This part spreads the force of a levelling screw over a rubber cushion under a granite table.

- The screw ends upward in a ball of 20 mm radius, which meets a 24 mm neck 4 mm below its tip. The screw turns during levelling; this part must not.
- The screw's spanner hexagon begins 14 mm below the ball's tip, and must stay clear.
- The cushion is 78 mm across and 5 mm thick. Its underside lies 9.8 mm above the ball's tip.
- The load is 20 kN, and the stone may lie slightly out of square to the screw.
- 600 are needed a year.

A disc of 80 mm carries the whole cushion, which then sees 20,000 N over 4778 mm², or 4.2 MPa. It is 20 mm thick, so its underside stays 3.8 mm above the screw's hexagon.

The ball needs a seat that centres it and lets it both turn and tilt. A cone does that, and a standard drill leaves one of 118° at the bottom of its hole. So a single 25 mm drill, run 6 mm deep at full diameter, makes bore and seat together. The ball touches at 20.6 mm across, well within the cone, and 6.5 mm of steel remains above its point. The bore clears the screw's neck by 0.5 mm all round.

I turn it from a sawn slug of C45, chamfer both rims by 1 mm and blacken it.

The model, in build123d:

```python
"""Support pad. The origin is the middle of its underside, 10.2 mm below the ball's tip; z points up, toward the cushion."""

import math
from build123d import *

SUPPORT_D = 80
SUPPORT_H = 20
SUPPORT_BORE = 25
SUPPORT_SUNK = 6
SUPPORT_CONE = math.radians(118 / 2)
SUPPORT_APEX = SUPPORT_SUNK + SUPPORT_BORE / 2 / math.tan(SUPPORT_CONE)


def sketch(plane, *corners, radius=0, grow=0):
    """A polygon, moved outward by grow and then rounded."""
    with BuildSketch(plane) as s:
        Polygon(*corners, align=None)
        if grow:
            offset(amount=grow, kind=Kind.INTERSECTION)
        if radius:
            fillet(s.vertices(), radius)
    return s.sketch


def turn(*corners, mode=Mode.ADD):
    """Revolves a profile of (radius, z) about z."""
    revolve(sketch(Plane.XZ, *corners), Axis.Z, mode=mode)


r, bore = SUPPORT_D / 2, SUPPORT_BORE / 2
with BuildPart() as p:
    turn((0, SUPPORT_APEX), (bore, SUPPORT_SUNK), (bore, 0), (r - 1, 0), (r, 1), (r, SUPPORT_H - 1), (r - 1, SUPPORT_H), (0, SUPPORT_H))

result = p.part
```
